Three motor leads, 3.6 mm over their insulation, leave an aluminium housing through a milled window. Keep them off its edges.

Take the window's centre, on the flat floor outside, as datum.
- The window is 14 mm along the shaft and 16 mm across, with R4 corners.
- The wall below is 6 mm thick at the centre. Its inside is a bore of 80 mm radius along the shaft, and nothing may stand into that bore.
- A terminal box's floor lies 1.2 mm above the datum floor. It covers everything from 6.6 mm behind the centre rearward.
- Bare contact lands begin 9.9 mm to either side. An earth terminal ends 9.7 mm ahead.

The housing reaches about 110 °C and vibrates. The leads carry a 200 V class supply. We need 8,000 a year.

Hot metal, live leads and vibration call for a smooth insulating sleeve that resists heat and flame: PA6-GF30 V0, injection moulded.

The sleeve follows the window with 0.12 mm of play a side. Its 0.8 mm wall leaves an opening of about 12.2 × 14.2 mm, so three 3.6 mm leads fit side by side. Half a degree of draft inside and out lets it leave the mould and keeps the wall even.

A 1 mm lip reaches 0.9 mm past the window all round, 1 mm short of the lands and further from the earth terminal. The box's floor overlaps its rear edge by 1.3 mm and leaves 0.2 mm above it. That keeps the grommet in without a snap or glue.

The lower end is cut to a radius of 80.3 mm. It therefore covers nearly the whole wall, yet stops 0.3 mm short of the bore.

The model, in CadQuery:

```python
"""Lead grommet. It lines the frame's window down to the bore; its lip lies on the recess at z = 0, under the box."""

import cadquery as cq

SIZE = 176
HALF = SIZE / 2
REAR_SPIGOT_D = 160
BOBBIN_DRAFT = 0.5
RECESS = 2  # the box is located in a shallow recess, which hides its gasket
LEAD_SLOT_L = 16
LEAD_SLOT_W = 14
LEAD_SLOT_R = 4
GROMMET_WALL, GROMMET_LIP, GROMMET_LIP_T, GROMMET_PLAY = 0.8, 0.9, 1, 0.12


def grommet_prism(inset, top, height, taper):
    """The lead window's outline, set in, from z = top downward."""
    outline = (
        cq.Sketch()
        .rect(LEAD_SLOT_W - 2 * inset, LEAD_SLOT_L - 2 * inset)
        .vertices()
        .fillet(LEAD_SLOT_R - inset)
    )
    return cq.Workplane("XY", origin=(0, 0, top)).placeSketch(outline).extrude(-height, taper=taper)


def grommet_hollow():
    return grommet_prism(GROMMET_PLAY + GROMMET_WALL, GROMMET_LIP_T, 12, BOBBIN_DRAFT)


spigot = (
    cq.Workplane("YZ", origin=(0, 0, RECESS - HALF))
    .circle(REAR_SPIGOT_D / 2 + 0.3)
    .extrude(LEAD_SLOT_W, both=True)
)

grommet = (
    grommet_prism(GROMMET_PLAY, 0, 10, BOBBIN_DRAFT)
    .union(grommet_prism(-GROMMET_LIP, GROMMET_LIP_T, GROMMET_LIP_T, 0))
    .cut(grommet_hollow())
    .cut(spigot)
)

result = grommet
```
